A slewing arm must not turn past its limits, or its hoses would wind up. A dog hanging from the arm strikes this fixed part from either side.

Heights are from the pillar's top, radii from the slew axis.

- Seat: an upright groove in the flank of a steel housing, 20.05 mm wide, floor at radius 76, housing surface at radius 80, straight from height 42 to the housing's top at 164
- M10 threads in the groove's floor at heights 60 and 105
- A brake disc lies on the housing, from height 164 to 171; its window over the groove runs from radius 74 to 108 and is 24 mm wide
- The dog's tip sweeps radius 91 to 111 and reaches down to height 180
- The arm's floor passes at height 200, and a turning flange of radius 75 lies just inside
- Blow: 9 kN sideways, either way
- Indoors, coolant mist
- Replaceable; 60 a year

This is a key that stands out of its keyway, so I saw it from bright-drawn 20 × 30 mm flat bar in C45. The 20 mm faces fit the groove as drawn; only the ends and two 11 mm holes need work. Zinc plating keeps the rust off.

It runs from height 42 to 197. That leaves 3 mm under the arm's floor and gives the dog 17 mm of height to strike. Radially it ends at 106, so 15 mm of the dog's tip meets it.

The blow lands about 24.5 mm above the housing: 9 kN × 24.5 mm is 220 N m, and a section 20 mm deep and 30 wide sees 110 MPa. The groove's flanks, 3.4 mm deep at the housing's round and 122 long, bear up to about 115 MPa. They take the sideways force, and the M10 screws hold the post in.

CAD program (OpenSCAD, mm):

```openscad
// Stop post. Lies like a key in the housing's flank. x points outward from the post's middle, which stands at radius 91; z is the height above the pillar's top.

$fn = 96;

CLEAR_10 = 11;
HUB_TOP = 200;
STOP_POST_W = 20;
STOP_POST_T = 30;
STOP_POST_Z = [42, HUB_TOP - 3];
STOP_SCREW_Z = [60, 105];
eps = 0.01;

low = STOP_POST_Z[0];
high = STOP_POST_Z[1];

module drill(d, depth) {
    translate([0, 0, -depth - eps])
        cylinder(d = d, h = depth + 2 * eps);
}

difference() {
    translate([-STOP_POST_T / 2, -STOP_POST_W / 2, low])
        cube([STOP_POST_T, STOP_POST_W, high - low]);
    for (z = STOP_SCREW_Z)
        translate([STOP_POST_T / 2, 0, z])
            rotate([0, 90, 0])
                drill(CLEAR_10, STOP_POST_T);
}
```
